Design the piece that grips the wire in a 32 A switch terminal. Eight go into each switch, so 800,000 a year.

A copper tongue, 5 mm wide and 1.6 mm thick, runs through the piece. The datum is the tongue's rear face, on the screw's axis. An M4 x 8 screw bears on that face from behind, its head's underside 8 mm behind the datum. Turning the screw must draw your piece backward and press the wire onto the tongue's front.

Wires are copper, 1 to 6 mm². They arrive along the tongue, through a throat 4.6 mm wide and 4 mm high that starts at the tongue's front face. When open, the piece rests against a stop 7.1 mm in front of the datum and must leave the throat clear.

It slides in a plastic bay at least 8.9 mm wide and 6.3 mm long in the wire's direction. The tightening torque is 1.2 N m, which gives about 1.2 / (0.2 x 0.004) = 1500 N.

A closed ring round tongue and wire lets one screw pull them together. I wrap it from 1.5 mm S460MC strip, which still takes an inside bend radius of half its thickness, 0.75 mm. It is then tapped and zinc-plated.

The two ends of the strip lap under the screw. One layer would hold only two turns of M4 thread; both together hold four. The screw also ties the ring shut, so it needs no weld.

Inside, the ring is 5.7 mm wide, more than the throat, so a wire does not catch on its edge. Open, it leaves 4 mm in front of the tongue. The outside is 8.7 x 6 mm, close enough to the bay's walls that these stop it turning with the screw.

It is 10.6 mm high and so ends 3.5 mm behind the datum. On a 1 mm² wire it moves back 2.9 mm and still clears the screw head by 1.6 mm. The front bar decides the steel. In the softer DC01 it would bend for good: even with built-in ends, a 6 x 1.5 mm bar over the 7.2 mm between the middles of the legs yields right through at 8 x 280 x 3.375 / 7.2 = 1050 N, taking DC01's highest yield point of 280 N/mm², and the screw gives 1500 N. S460MC, with at least 460 N/mm², brings the bar to 1725 N. Its surface begins to yield at 8 x 460 x 2.25 / 7.2 = 1150 N, so it may take a slight set. Bending of the front bar at 1.2 N m is to be tested.

The model, in CadQuery:

```python
"""Terminal clamp. The screw bears on the tongue and draws the clamp back, with the wire in it.

Z = 0 is the clamp's front face, 7.1 mm in front of the datum when open. Z points to the front, and the wire runs along Y.
"""

import cadquery as cq

CAGE_W = 8.7
CAGE_L = 6
CAGE_H = 10.6
CAGE_T = 1.5  # S460MC strip; in DC01 the screw would bend the front bar for good
CAGE_BEND = 0.75
CAGE_LAP = 0.25
M4 = 4


def cage_outline():
    """The outline of the clamp's strip, with sharp bends: a ring whose two ends lap under the screw."""
    x, back = CAGE_W / 2, -CAGE_H
    inside = x - CAGE_T
    lap = back + CAGE_T + CAGE_LAP
    return [
        (inside - 0.3, lap),
        (-x, lap),
        (-x, 0),
        (x, 0),
        (x, back),
        (-x + CAGE_T / 2, back),
        (-x + CAGE_T / 2, back + CAGE_T),
        (inside, back + CAGE_T),
        (inside, -CAGE_T),
        (-inside, -CAGE_T),
        (-inside, lap + CAGE_T),
        (inside - 0.3, lap + CAGE_T),
    ]


cage = cq.Workplane("XZ").polyline(cage_outline()).close().extrude(CAGE_L / 2, both=True)
# inside of the bends, then outside
cage = cage.edges("|Y").edges(">>X[2] or >>X[-2]").fillet(CAGE_BEND)
cage = cage.edges("|Y").edges("<X or >X").fillet(CAGE_BEND + CAGE_T)

# tapped through both laps
screw_hole = cq.Workplane("XY", origin=(0, 0, -CAGE_H)).circle(M4 / 2).extrude(CAGE_H / 2)

result = cage.cut(screw_hole)
```
